Three satellite antennas stand on short masts beside a drone's canopy. Each mast needs a support on the canopy's outer wall. Measure heights from the face the mast stands on, and widths from the mast's centreline.

- The wall is flat there and leans 2° inward toward the top. The mast must stand upright, 27.1 mm out from it.
- The mast has an M5 stud, 11 mm long, which must still take a lock nut.
- The wall has two holes for M3 screws on the centreline, 12 and 22 mm up.
- A cable grommet begins 30 mm up, and a screw head begins 10.2 mm to one side.
- Load: a 15 N knock at the antenna, 166 mm up.
- Outdoors, in fertiliser mist.
- Quantity: 600 a year.

A wall and an upright mast call for an angle, and one bend in sheet gives it. The legs open to 92°, which takes up the wall's 2° lean and leaves the foot level.

The screw head at 10.2 mm sets the width: 18 mm, so 9 mm a side. The upright ends at 28 mm, under the grommet.

The knock gives 15 × 0.166 = 2.5 N m. In 3.04 mm sheet the weakest section, across the foot's 5.5 mm hole, sees about 129 MPa. 5052-H32 yields near 190 MPa, bends without cracking at the 3.2 mm inside radius, and resists the mist once anodised. The stud has 8 mm left for its 6.2 mm nut.

The blank is laser cut with its three holes, and the foot's outer corners are rounded at 4.5 mm for the hands that carry the drone.

The part in build123d (millimetres):

```python
"""Mast bracket. An angle of sheet on the canopy's wall. The origin lies on the wall, level with the top of the foot."""

from math import radians, tan
from build123d import *

CLEAR = {3: 3.4, 4: 4.5, 5: 5.5, 6: 6.6}  # clearance holes
CANOPY_Z = 455
CANOPY_SIDE = 185
CANOPY_DRAFT = 2
MAST_R = 212
MAST_Z = 459
BRACKET_T = 3.04
BRACKET_W = 18
BRACKET_BEND = 3.2
BRACKET_BOLTS = (471, 481)
BRACKET_TOP = 487


def on_wall(angle, along, z, to_flat=CANOPY_SIDE):
    """A place on the outside of the canopy's wall; its z axis looks outward."""
    reach = to_flat - (z - CANOPY_Z) * tan(radians(CANOPY_DRAFT))
    return Rot(0, 0, angle) * Pos(reach, along, z) * Rot(0, 90 - CANOPY_DRAFT, 0)


BRACKET_X = CANOPY_SIDE - (MAST_Z - CANOPY_Z) * tan(radians(CANOPY_DRAFT))  # the wall, level with the foot

lean, high, reach = tan(radians(CANOPY_DRAFT)), BRACKET_TOP - MAST_Z, MAST_R - BRACKET_X
with BuildPart() as bracket:
    with BuildSketch(Plane.XZ) as side:
        Polygon((BRACKET_T * lean, -BRACKET_T), (reach + BRACKET_W / 2, -BRACKET_T), (reach + BRACKET_W / 2, 0), (BRACKET_T, 0),
                (BRACKET_T - high * lean, high), (-high * lean, high), align=None)
        fillet(side.vertices().sort_by_distance((BRACKET_T, 0, 0))[0], BRACKET_BEND)
        fillet(side.vertices().sort_by_distance((0, -BRACKET_T, 0))[0], BRACKET_BEND + BRACKET_T)
    extrude(amount=BRACKET_W / 2, both=True)
    fillet(bracket.edges().filter_by(Axis.Z).group_by(Axis.X)[-1], BRACKET_W / 4)
    with Locations((reach, 0, 0)):
        Hole(CLEAR[5] / 2)
    with Locations(*[Pos(-BRACKET_X, 0, -MAST_Z) * on_wall(0, 0, z) for z in BRACKET_BOLTS]):
        Cylinder(CLEAR[3] / 2, 4 * BRACKET_T, mode=Mode.SUBTRACT)

result = bracket.part
```
